Part wanted: the lever that turns a piston's push into grip. Datum: its pivot, a hardened 3 mm pin. The gripper's centre line lies 10 mm inward.

It works in a slot 6.1 mm wide and swings from 6.5 degrees out to 8.5 in. Behind the pivot, the piston's axis is at 14 mm. Its flat crown, 7.6 mm across, stands 2.5 mm inward when open and pushes outward by 3.9 mm with up to 90 N. The tail lies in the bore's 12.8 mm mouth. A wall 0.5 mm inward, 6 to 7.5 mm behind, stops the tail when open; another, 7.6 mm inward and 11 mm ahead, stops the finger when shut. Both are faces of one web. Between them it slants from 0.5 mm inward, 6 mm behind, to 7.5 mm inward, 1 mm ahead, then runs straight on to 10 mm ahead; a 16 mm radius fills the corner.

Ahead, a 4 mm spring pushes outward at 7.5 mm with up to 19 N. From 16.5 mm on comes a jaw block with a 5 mm socket, 14.5 mm deep. It swivels 6.5 degrees each way, limited by a 2 mm pin that stands out 3 mm toward the finger, 4.3 mm inward of the socket's axis. An M3 screw enters from the tip, down to 8.5 mm from the socket's mouth. Grip at the jaw's tip, 40.5 mm ahead, reaches 30 N. 3,000 a year.

Steel lets the finger run straight on its pin: some 150 N over 3 × 5.4 mm is 9 MPa, so there is no bush to fit or replace. It also gives the M3 thread a long life. I use 42CrMo4 as sold, blackened. The flat lever is milled 6 mm thick and the spigot is then turned.

The tail ends in a round cam of 5 mm radius, 15.5 mm behind the pivot, so the contact stays near the piston's axis as the finger swings. The tail's end has rounded corners.

The spring's seat is oblong, 5.6 x 4.4 mm, because the finger tilts round a spring that stays straight.

The spigot is 4.96 mm in diameter and 14 mm long, 0.5 mm short of the socket's depth, so the screw pulls the jaw block onto the shoulder. At the shoulder, 30 N × 24 mm / 12 mm³ gives 60 MPa. A 3 mm notch round the 2 mm pin sets the swivel limit.

The model, in build123d:

```python
"""Finger."""

from math import cos, radians, sin, tan
from build123d import *

RUN = 0.04  # running clearance, taken off the spigot and added to the pivot's hole
EDGE = 0.3  # broken edges and lead-ins
PITCH = {3: 0.5, 4: 0.7, 5: 0.8}
RING_W = 1
PIVOT_X = 10
PIVOT_D = 3
WEB_X = 9.5
PISTON_L = 6.9
PISTON_HOME = RING_W / 2 + 0.1
FINGER_T = 6
OPEN = 6.5
FINGER_OUT, FINGER_IN = 3.3, 5.9
SHOULDER, TAIL, TAIL_R = 16.5, 17.5, 2
TAIL_ROOT, NECK_R, HUB, HUB_IN, BELLY = -3.5, 5, -1, 3.6, 3.8  # the inner edge clears the web by 0.3 or more round the pivot
CAM_ARM, CAM_R, CAM_FLANK = 15.5, 5, 25  # a round cam on the tail bears on the piston with its whole width
SPIGOT_D, SPIGOT_L, SPIGOT_R, TIP_THREAD = 5, 14, 0.4, 7.5
SPRING_AT, POCKET_L, POCKET_W, POCKET_DEPTH = 7.5, 5.6, 4.4, 4.5  # the spring's seat is oblong, so that the finger can swing
NOTCH_W, NOTCH_L, NOTCH_DEPTH = 3, 4.6, 2.8  # limits the jaw's swivel
CAM_OUT = PISTON_HOME + PISTON_L + CAM_R - PIVOT_X  # how far the cam's centre lies outboard of the pivot, open
UP = (Align.CENTER, Align.CENTER, Align.MIN)
DOWN = (Align.CENTER, Align.CENTER, Align.MAX)


def tail_face(x):
    """The finger's y on the tail's inner face; open, it lies on the web."""
    return (WEB_X - PIVOT_X) / cos(radians(OPEN)) - x * tan(radians(OPEN))


def rounded_polygon(corners):
    """A sketch from corners x, y, some with a radius."""
    with BuildSketch() as sketch:
        Polygon(*[corner[:2] for corner in corners], align=None)
        for x, y, radius in [corner for corner in corners if len(corner) > 2]:
            fillet(vertices().sort_by_distance((x, y))[0], radius)
    return sketch.sketch


def finger_outline():
    """The finger's corners: x, y, and a radius where one is rounded."""
    a, slope = radians(OPEN), tan(radians(CAM_FLANK))
    x, y = CAM_OUT * sin(a) - CAM_ARM * cos(a), CAM_OUT * cos(a) + CAM_ARM * sin(a) - CAM_R / cos(radians(CAM_FLANK))  # where the cam's flanks meet
    foot = x + (tail_face(x) - y) / (slope + tan(a))
    return [(SHOULDER, -FINGER_IN), (SHOULDER, FINGER_OUT), (-TAIL, FINGER_OUT), (-TAIL, y + (x + TAIL) * slope), (x, y, CAM_R), (foot, tail_face(foot), NECK_R),
            (TAIL_ROOT, tail_face(TAIL_ROOT), NECK_R), (HUB, -HUB_IN), (BELLY, -FINGER_IN)]


tip = SHOULDER + SPIGOT_L
with BuildPart() as finger:
    extrude(rounded_polygon(finger_outline()), FINGER_T / 2, both=True)
    chamfer([e for e in finger.edges().filter_by(Plane.XY) if e.center().X < SHOULDER - EDGE], EDGE)
    with BuildSketch(Plane.XZ):
        with Locations((-TAIL, 0)):
            RectangleRounded(2 * tip, FINGER_T, TAIL_R, align=(Align.MIN, Align.CENTER))
    extrude(amount=2 * FINGER_IN, both=True, mode=Mode.INTERSECT)
    Hole((PIVOT_D + RUN) / 2)
    chamfer([e for e in finger.edges(Select.LAST).filter_by(GeomType.CIRCLE) if e.is_closed], EDGE)
    with BuildSketch(Plane.XZ.offset(FINGER_IN)):
        with Locations((SPRING_AT, 0)):
            SlotOverall(POCKET_L, POCKET_W)
    extrude(amount=-POCKET_DEPTH, mode=Mode.SUBTRACT)
    with BuildSketch(Plane.XZ.offset(FINGER_IN)):
        with Locations((SHOULDER, 0)):
            SlotOverall(2 * NOTCH_L, NOTCH_W)
    extrude(amount=-NOTCH_DEPTH, mode=Mode.SUBTRACT)
    with Locations(Plane.YZ.offset(SHOULDER)):
        Cylinder((SPIGOT_D - RUN) / 2, SPIGOT_L, align=UP)
    fillet(finger.edges(Select.LAST).sort_by(Axis.X)[0], SPIGOT_R)
    chamfer(finger.edges().sort_by(Axis.X)[-1], EDGE)
    with Locations(Plane.YZ.offset(tip)):
        Cylinder(1.5, TIP_THREAD, align=DOWN, mode=Mode.SUBTRACT)
        Cylinder((3 - PITCH[3]) / 2, TIP_THREAD + 3 * PITCH[3], align=DOWN, mode=Mode.SUBTRACT)

result = finger.part
```
